A small air gripper needs a surface on its side for a type marking. The side is flat, hard-anodised aluminium, handled with oily gloves in an indoor assembly cell.

Positions are from the middle of the side, at its lower edge:
- the lower edge has a 0.5 mm chamfer;
- two threaded holes, 5.6 mm across at the mouth, lie 22.5 mm to the left and right, 7.5 mm up, and must stay open;
- a switch slot begins 18.3 mm up and must stay clear;
- the host may bolt against this side, so whatever is added should be thin.

It carries no load. 600 a year are needed.

Thinness matters most, since the side can also be a mounting face. I use self-adhesive polyester film, 0.2 mm thick, which stands up to oil. It still stands proud, so a host that bolts to this side should have the label left off.

The free area lies between the two holes and below the slot. A shape 38 mm long and 15 mm high, with fully round ends, fills most of it. Centred 8.8 mm up, it stays about 0.8 mm from the hole mouths and the chamfer, and 2 mm from the slot. The round ends leave no corners to lift under a glove.

Laser cutting needs no die and follows the outline directly. The film is left blank, and the marking is still to be set.

CAD program (CadQuery, mm):

```python
"""Label. The origin is the middle of its adhesive back, 8.8 mm above the side's lower edge; Y points up the side and Z out of it."""

import cadquery as cq

LABEL_LENGTH = 38
LABEL_HEIGHT = 15
LABEL_THICK = 0.2

label = cq.Workplane("XY").slot2D(LABEL_LENGTH, LABEL_HEIGHT).extrude(LABEL_THICK)

result = label
```
